Origin: the axis of a 6 mm guide rod; x points away from the beam.

- Wipes dust off the rod and lays oil on it, ahead of the carriage's rollers.
- Holder: a pocket in a moulded plate at the carriage's end, from x 0 to 19.5, 11.5 mm high and centred on the rod, 5 mm deep. Its walls lean in by 1 degree. Behind it the carriage is hollow; its end face overlaps the pocket only along the top, by 0.75 mm, and the bottom, by 1.25 mm.
- Oil: enters through a 3 mm nipple at x 11.
- Beam: the lips that hold the rod reach x 1.4 and must not be touched.
- Motion: slides along the rod at up to 2 m/s.
- Replaced by hand when worn. 1,600 a year.

Felt holds oil and gives way to the rod, which a moulded lip can't do both at once. A flat shape with straight sides can be cut from 5 mm sheet on a steel-rule die, and 5 mm fills the pocket's depth.

The piece is 17.8 x 11.3 mm. It is 0.1 mm smaller than the pocket's mouth at top, bottom and outer end, so it goes in by hand, and the edges of the carriage's end face keep it there. It covers the nipple, and its bulk serves as the oil store.

On the rod's side it starts at x 1.6, which clears the beam's lips by 0.2 mm. A round notch of 2.8 mm radius there is 0.2 mm tighter than the rod, so the felt stays pressed on the rod as it wears.

CAD program (CadQuery, mm):

```python
"""Felt D."""

import cadquery as cq

ROD_D = 6
ROD_Y = 14
PROFILE_SIZE = 30
WIPER = 7
FELT = (33.5, 11.5)
WIPER_WALL = 2
WIPER_GAP = 0.6
FELT_BITE = 0.2

start = PROFILE_SIZE / 2 + WIPER_GAP - ROD_Y
length = FELT[0] - ROD_Y - start - 0.1
thick = WIPER - WIPER_WALL

rod = cq.Workplane("XY").circle(ROD_D / 2 - FELT_BITE).extrude(thick)
result = (
    cq.Workplane("XY")
    .center(start + length / 2, 0)
    .rect(length, FELT[1] - 0.2)
    .extrude(thick)
    .cut(rod)
)
```
